The balancing cylinder of a lifting arm hangs from a pin through a square steel tube, and this part carries the pin's bearings in that tube. The tube is 50 mm square with 4 mm walls. The cylinder's fork straddles it with 60 mm between its inner faces, centred on the tube, and holds a 20 mm pin. Two flanged plain bushes go in, one from each side: 23 mm outside, 15 mm long, with a flange 30 mm across and 1.5 mm thick. The cylinder pushes up with 4.7 kN and swings about 2°. Forty are needed a year, for indoor use.

The bushes need one straight seat, and two thin tube walls can't give it. A turned sleeve through both walls does, and S355 welds well to the tube.

Length comes from the fork: 56.5 mm plus two 1.5 mm flanges is 59.5 mm, which leaves 0.5 mm of play in 60. The sleeve stands 3.25 mm out of each tube face, which gives the weld a corner to sit in. The outside is 32 mm, so a 30 mm flange bears fully on the end face and the wall is 4.5 mm. Welding pulls the bore out of round, so it is left small and reamed to 23 mm afterwards. Bush pressure is 4,700/(2 × 20 × 15) = 7.8 MPa.

The part in build123d (millimetres):

```python
"""Head boss."""

from functools import cache
from build123d import *

LEAD_IN = 0.5
BOSS_D, BUSH_BORE, HEAD_BOSS_L = 32, 23, 56.5


def sleeve(inside, outside, length, edge=LEAD_IN):
    """A turned ring with all its edges broken."""
    with BuildPart() as ring:
        with BuildSketch():
            Circle(outside / 2)
            Circle(inside / 2, mode=Mode.SUBTRACT)
        extrude(amount=length)
        if edge:
            chamfer(ring.edges().filter_by(GeomType.CIRCLE), edge)
    return ring.part


@cache
def make_head_boss():
    return sleeve(BUSH_BORE, BOSS_D, HEAD_BOSS_L)


result = make_head_boss()
```
